Covers give our humanoid its rounded shoulders. This one is the front half of the left shoulder's, white, 100 a year; a back half meets it at y = 0. Origin at the shoulder centre; x to the robot's right, y forward, z up, in mm.

It rides on the arm's link, whose front face is at y = 50 with M3 threads at x = -16 and -34, z = -36. The link's 56 mm hub, on the y axis, must stay visible and its screws reachable.

Inside it a fixed drum, 77 across on the y axis, ends at y = 41, and a bracket runs from the drum toward the chest. The link swings 36 degrees inward and 160 outward past them. Below z = -48 a motor, 69 mm across with its seat, turns about the vertical axis x = -30; the arm's own sleeve starts at z = -96.

A cable crosses the front and needs a flat for a 12.5 mm adhesive mount near x = -40, z = -14. Expect knocks only.

Free curves, no load but knocks and 100 a year suit nylon powder printing: no mould, and no draft to spoil the shape. The material is PA12 with a 2 mm wall.

The skin is a round cap that slants outward as it runs down into the upper arm, ending at z = -95, 1 mm above the sleeve. At y = 0 it stops 0.15 mm short, so the two halves meet with a 0.3 mm seam.

The swing decides the openings. As the arm rises, the fixed bracket sweeps from the chest side over the top. So behind y = 42 the skin is cut away above z = 8 on the outside and above z = -46 on the inside, with a further gap under the arm. A cheek remains in front of the drum.

A 57 mm hole shows the hub and gives access to its screws. Two 9 mm pillars reach in to the link for the M3 screws, and an 18.5 mm round flat takes the cable mount.

The part in CadQuery (millimetres):

```python
"""Left front shoulder cowl. It is drawn for the right shoulder, where x runs outward, and mirrored at the end."""

import math
import cadquery as cq

CLEAR = {3: 3.4}  # ISO 273, medium
SINK = {3: 6.2}  # counterbores

MOUNT = 12.5
ARM_RING_T = 14
ARM_SHOULDER = 36  # the face that seats on the link
BRACKET_T = 7
ARM_FACE = ARM_RING_T / 2 + ARM_SHOULDER
LINK_HUB = 28
COWL = ((-114, -49.5, 30.5, -37.5, 37.5, 2, 0), (-98, -43.5, 36.5, -38, 38.5, 2.05, 0), (-80, -37.5, 43.5, -42, 46, 2.3, 0), (-62, -34, 49, -49, 55, 2.8, 0),
        (-44, -35.5, 50, -55.5, 57, 3.2, 0), (-24, -40.5, 50, -59, 57, 3.5, 0), (-6, -43, 50, -60, 57, 3.6, 0), (0, -43, 50, -60, 57, 3.6, 0))
COWL_SLANT, COWL_HEM = 20, -95  # its rows lean from the roll axis toward the arm's; its crown is the last row, turned over
COWL_CHEEKS, COWL_BROW, ARMPIT = (-47, 42), 8, (27, -46, 2)  # the gap for the yoke; half the width, the top and the depth of the gap under the arm
COWL_FRONT_SCREWS, COWL_GRIP = ((16, -36), (34, -36)), 2
COWL_VENTS = ((-22, -34), (-22, -56), (8, -40), (8, -62))
COWL_TIE = ((40, 54.5, -14), (0.3, 1, 0))  # pad for the cable's tie mount, and the way it faces
SHELL = 2
SEAM_GAP = 0.3
Z = cq.Vector(0, 0, 1)
UPRIGHT = cq.Plane(origin=(0, 0, 0), xDir=(0, 0, 1), normal=(0, 1, 0))  # rows are (z, x0, x1, y0, y1, fullness)


def cos(degrees):
    return math.cos(math.radians(degrees))


def sin(degrees):
    return math.sin(math.radians(degrees))


def block(x0, x1, y0, y1, z0, z1):
    return cq.Workplane("XY", origin=(x0, y0, z0)).box(x1 - x0, y1 - y0, z1 - z0, centered=False)


def pins(points, d, a, b):
    """Cylinders along y from a to b, at points (x, z)."""
    return cq.Workplane("XZ", origin=(0, a, 0)).pushPoints(points).circle(d / 2).extrude(a - b)


def section(x, y0, y1, z0, z1, fullness, mid):
    """The outline across X at x, widest at height mid. Fullness: 2 an ellipse, 6 nearly square."""
    y, half, edges = (y0 + y1) / 2, (y1 - y0) / 2, []
    for high in (z1 - mid, z0 - mid):
        turns = [k * 180 / 400 for k in range(401)]
        rise = [abs(sin(t)) ** (2 / fullness) if 0 < t < 180 else 0 for t in turns]
        fine = [cq.Vector(x, y + half * math.copysign(abs(cos(t)) ** (2 / fullness), cos(t)), mid + high * r) for t, r in zip(turns, rise)]
        run = [0]
        for a, b in zip(fine, fine[1:]):
            run.append(run[-1] + (b - a).Length)
        points = [fine[0]]
        for k in range(1, 12):
            s = run[-1] * k / 12
            i = sum(r <= s for r in run) - 1
            points.append(fine[i] + (fine[i + 1] - fine[i]) * ((s - run[i]) / (run[i + 1] - run[i])))
        points.append(fine[-1])
        ways = [Z * math.copysign(run[-1] / 12, way * high) for way in (1, -1)]
        edges.append(cq.Edge.makeSpline(points, tangents=ways, parameters=list(range(13)), scale=False))
    return cq.Wire.assembleEdges(edges)


def even(rows):
    """Rows at even steps, on curves that pass through the given ones and never overshoot them."""
    steps = [math.hypot(b[0] - a[0], max(abs(v - u) for u, v in zip(a[1:5], b[1:5]))) for a, b in zip(rows, rows[1:])]
    rates = [[(v - u) / h for u, v in zip(a, b)] for a, b, h in zip(rows, rows[1:], steps)]
    slopes = [rates[0], *([2 * p * q / (p + q) if p * q > 0 else 0 for p, q in zip(a, b)] for a, b in zip(rates, rates[1:])), rates[-1]]
    out, count = [], min(max(round(sum(steps) / 15), 14), 30)
    for i in range(count):
        s, k = i * sum(steps) / (count - 1), 0
        while k < len(steps) - 1 and s > steps[k]:
            s, k = s - steps[k], k + 1
        t, h = s / steps[k], steps[k]
        out.append([(1 + 2 * t) * (1 - t) ** 2 * a + t * (1 - t) ** 2 * h * p + t * t * (3 - 2 * t) * b + t * t * (t - 1) * h * q
                    for a, b, p, q in zip(rows[k], rows[k + 1], slopes[k], slopes[k + 1])])
    return out


def sculpt(rows, wall=0):
    """A smooth solid through rows. With a wall: the room inside, which runs past the open ends."""
    if wall:
        near = [(rows[max(k - 1, 0)], rows[min(k + 1, len(rows) - 1)]) for k in range(len(rows))]
        rows = [(r[0], *(r[i] + wall * math.hypot(1, (b[i] - a[i]) / (b[0] - a[0])) * (1 if i % 2 else -1) for i in range(1, 5)), *r[5:])
                for r, (a, b) in zip(rows, near)]
        first, *rest, last = rows
        rows = [(first[0] - 1, *first[1:]), *rest, (last[0] + 1, *last[1:])]
    return cq.Solid.makeLoft([section(*r).moved(UPRIGHT.location) for r in even(rows)])


def rounded_off(body, x, z):
    """A sculpted body whose top is closed by turning half its end face about the line along y at x, z."""
    body = cq.Workplane(obj=body)
    side = block(x - 100, x, -100, 100, z - 1, z + 1).val()
    half = body.faces(">Z").val().intersect(side).Faces()[0]
    return body.union(cq.Workplane(obj=cq.Solid.revolve(half, 180, cq.Vector(x, 0, z), cq.Vector(x, 1, z))))


def cowl(wall=0):
    """The shoulder's skin, or the room within that wall: a round cap that runs on into the upper arm."""
    *rest, (z, x0, x1, *last) = COWL
    body = sculpt((*rest, (z - bool(wall), x0, x1, *last)), wall)
    return rounded_off(body, (x0 + x1) / 2, z).rotate((0, 0, 0), (0, 1, 0), -COWL_SLANT)


def make_shoulder_cowl():
    """The front half of the white cowl over link and yaw drive; it turns with the link."""
    face = ARM_FACE + BRACKET_T
    (half, top, depth), (at, out) = ARMPIT, COWL_TIE
    room = cowl(SHELL).cut(pins(COWL_FRONT_SCREWS, 9, face, 70))
    tie_pad = cq.Workplane(cq.Plane(origin=at, normal=out)).circle((MOUNT + 6) / 2).extrude(-SHELL)
    vents = cq.Workplane("YZ", origin=(45, 0, 0)).pushPoints(COWL_VENTS).circle(2).extrude(25)
    return (
        cowl()
        .cut(room)
        .union(tie_pad)
        .intersect(block(-60, 90, SEAM_GAP / 2, 70, COWL_HEM, 60))
        .cut(block(0, 70, *COWL_CHEEKS, COWL_BROW, 80).edges("|X").fillet(16))
        .cut(block(-60, 0.5, *COWL_CHEEKS, top, 80).edges("|X").fillet(16))
        .cut(block(-60, depth + 10, -half, half, -110, 0))
        .cut(pins(COWL_FRONT_SCREWS, CLEAR[3], 0, 70))
        .cut(pins(COWL_FRONT_SCREWS, SINK[3], face + COWL_GRIP, 70))
        .cut(vents)
        .cut(pins([(0, 0)], 2 * LINK_HUB + 1, ARM_FACE - 5, 70))
    )


result = make_shoulder_cowl().mirror("YZ")
```
